- Carries the two jaws of a small electric gripper, which slide in opposite directions along one line. 1,500 a year.
- Datum: centre of the front face; x along the stroke, y up, z back.
- Jaws: sliders 8 mm wide, reaching z = 3.2. Each runs on two rows of 2 mm balls centred at y = ±4.4, z = 1.5. The outer ends reach x = ±18.6. A ball stop 9.2 mm wide and 0.6 mm thick closes both rows at each end of a slider, back to z = 3; with its screw heads the outer one reaches x = ±19.4.
- Levers: a tip 3.6 mm round and 3.2 mm thick drives each jaw from behind. The levers pivot at x = ±10.3, z = 12.5 and swing 9.4° each way.
- Housing behind: a face 30.6 × 23.6 mm at z = 7, with M2.5 threads on 27 × 17.4 mm and two 2.5 mm dowels at y = ±8.7 that stand out 2.5 mm. The M2.5 cap heads are 4.5 mm across and 2.5 mm high, and must not stand proud.
- Load: 1,150 N·mm tipping each jaw, at rest; 54 N on an end ball.
- Indoors, dry, greased, unsealed.

The balls press with 54 N on a tiny contact, so the raceways must be hard and true. I mill the guide soft from 420 bar, harden it and form-grind the raceways. They run right through both ends, so the wheel can pass.

The channel is 9.6 mm wide and 3.4 mm deep. That leaves 0.8 mm beside each slider and 0.2 mm behind it, but only 0.2 mm beside the ball stops, which set the width. So only the balls touch. Each raceway is a gothic arch of 1.06 mm radius that meets its ball at 45° and takes load from front and back.

A length of 38 mm keeps the jaws' sliders inside when open. The floor behind the channel is 3.6 mm thick, with an 8.6 × 4 mm window for each lever. Counterbores 2.8 mm deep sink the screw heads by 0.3 mm. They leave 0.9 mm of wall to the raceway and only 0.4 mm to the outside, or 0.1 mm at the chamfered front edge. The dowel holes are 2.55 mm, a slip fit, so the guide comes off for cleaning.

CAD program (CadQuery, mm):

```python
"""Guide."""

import cadquery as cq

LEAD_IN = 0.3
GUIDE_L, GUIDE_T, GUIDE_CORNER, GUIDE_EDGE = 38, 7, 0.6, 0.3
GUIDE_STEP, GUIDE_STEP_L = 0.3, 3.1
CHANNEL_W, CHANNEL_D, CHANNEL_R = 9.6, 3.4, 0.5
GUIDE_SCREWS = (27, 17.4)
GUIDE_HOLE, GUIDE_CBORE, GUIDE_CBORE_D = 2.7, 4.8, 2.8
WINDOW_L, WINDOW_W = 8.6, 4  # for the levers
DOWEL_D = 2.5
DOWEL_PITCH = 17.4
DOWEL_SLIP = 2.55
DOWEL_HOLE_D = 3.5
RACE_Y, RACE_Z = 4.4, 1.5
ARCH_R, ARCH_SHIFT = 1.06, 0.04  # each flank's radius, and its centre's offset from the ball's, both ways
BODY_H = 23.6
ARM = 10.3


def raceway(y, root):
    """The arch's cutter along X: its balls run at y, and its root points that way along Y."""
    upper, lower = (
        cq.Workplane("YZ")
        .center(y - root * ARCH_SHIFT, RACE_Z + way * ARCH_SHIFT)
        .circle(ARCH_R)
        .extrude(GUIDE_L, both=True)
        for way in (1, -1)
    )
    return upper.intersect(lower)


foot = (
    cq.Workplane("XY")
    .rect(GUIDE_L, BODY_H - 2 * GUIDE_STEP)
    .extrude(GUIDE_STEP_L)
    .edges("|Z")
    .fillet(GUIDE_CORNER)
    .faces("<Z")
    .chamfer(GUIDE_EDGE)
)
guide = (
    cq.Workplane("XY", origin=(0, 0, GUIDE_STEP_L))
    .rect(GUIDE_L, BODY_H)
    .extrude(GUIDE_T - GUIDE_STEP_L)
    .edges("|Z")
    .fillet(GUIDE_CORNER)
    .union(foot)
)

# channel, with a raceway in each wall
channel = cq.Workplane("XY").box(2 * GUIDE_L, CHANNEL_W, 2 * CHANNEL_D).edges("|X").fillet(CHANNEL_R)
guide = guide.cut(channel)
for side in (1, -1):
    guide = guide.cut(raceway(side * RACE_Y, side))

windows = cq.Workplane("XY").rarray(2 * ARM, 1, 2, 1).slot2D(WINDOW_L, WINDOW_W).extrude(GUIDE_T)
guide = guide.cut(windows)

underside = cq.Workplane(cq.Plane(origin=(0, 0, 0), xDir=(1, 0, 0), normal=(0, 0, -1)))
guide = (
    guide.copyWorkplane(underside)
    .rarray(*GUIDE_SCREWS, 2, 2)
    .cboreHole(GUIDE_HOLE, GUIDE_CBORE, GUIDE_CBORE_D)
)
guide = (
    guide.copyWorkplane(cq.Workplane("XY", origin=(0, 0, GUIDE_T)))
    .pushPoints([(0, DOWEL_PITCH / 2), (0, -DOWEL_PITCH / 2)])
    .cskHole(DOWEL_SLIP, DOWEL_D + 2 * LEAD_IN, 90, depth=DOWEL_HOLE_D)
)

result = guide
```
